This part turns a hand-cranked pinion's rotation into the lift of a 45 mm aluminium column on a field tripod, 100 pieces a year. From the column's axis, the pinion's axis is 33 mm away (module 1, 24 teeth, 20 degrees, 8 mm wide), and the column has a groove 9 mm wide whose floor lies at 16 mm with 3 mm of metal behind it, free from 15 to 590 mm above the column's foot. The pinion meets the column anywhere from 74 to 547 mm above that foot, the whole must pass through round guides of 45.4 mm bore, and at the end stops the teeth see 460 N, outdoors and lightly greased.

The pitch line has to lie at 33 - 12 = 21 mm from the column's axis, so the tooth tips lie at 22. On the groove's floor at 16 that leaves a bar 6 mm thick. At 8 mm wide its corners reach √(22² + 4²) = 22.4 mm, inside the guides' 22.7.

Bright C45 flat bar is sawn to 548 mm, drilled and toothed, then zinc plated. Tooth bending at the stops is about 460 / (8 x 1 x 0.48) = 120 MPa, well within C45.

The 159 gaps span 496 mm for 473 mm of travel, so the pinion never runs off the teeth. Both ends stay plain for two countersunk M3 screws each, 7 and 17 mm from the end. Their heads lie flush with the tips, so they pass through the guides, and no screw interrupts the toothing.

CAD program (CadQuery, mm):

```python
"""Rack. x is measured from the column's axis, z from the pinion's axis when that is 404 mm above the column's foot, so the bar lies 36 to 584 mm above the foot."""

from math import pi, radians, tan
import cadquery as cq

CLEAR = {2: 2.4, 3: 3.4, 4: 4.5, 5: 5.5, 6: 6.6, 8: 8.5}
GROOVE_FLOOR = 16
MODULE = 1
GEAR_TEETH = 24
GEAR_X = 33
GEAR_R = MODULE * GEAR_TEETH / 2
RACK_PITCH = pi * MODULE
RACK_W, RACK_FROM, RACK_GAPS, RACK_END, RACK_SCREWS = 8, -109, 159, 26, (7, 17)

RACK_SPAN = (RACK_FROM * RACK_PITCH, (RACK_FROM + RACK_GAPS - 1) * RACK_PITCH)  # first and last gap, from the pinion's axis
RACK_ENDS = (round(RACK_SPAN[0]) - RACK_END, round(RACK_SPAN[1]) + RACK_END)
RACK_HOLES = [z for s in RACK_SCREWS for z in (RACK_ENDS[0] + s, RACK_ENDS[1] - s)]
RACK_LINE = GEAR_X - GEAR_R


def make_rack():
    top, root, flank = RACK_LINE + MODULE, RACK_LINE - 1.25 * MODULE, tan(radians(20))
    gap = [(x, side * (RACK_PITCH / 4 + (x - RACK_LINE) * flank)) for x, side in ((top, -1), (root, -1), (root, 1), (top, 1))]
    teeth = [(x, RACK_SPAN[0] + k * RACK_PITCH + z) for k in range(RACK_GAPS) for x, z in gap]
    rack = (
        cq.Workplane("XZ")
        .workplane(offset=-RACK_W / 2)
        .polyline([(GROOVE_FLOOR, RACK_ENDS[0]), (top, RACK_ENDS[0]), *teeth, (top, RACK_ENDS[1]), (GROOVE_FLOOR, RACK_ENDS[1])])
        .close()
        .extrude(RACK_W)
    )
    return (
        rack.copyWorkplane(cq.Workplane("YZ", origin=(top, 0, 0)))
        .pushPoints([(0, z) for z in RACK_HOLES])
        .cskHole(CLEAR[3], 2.24 * 3, 90)  # ISO 10642 head
    )


result = make_rack()
```
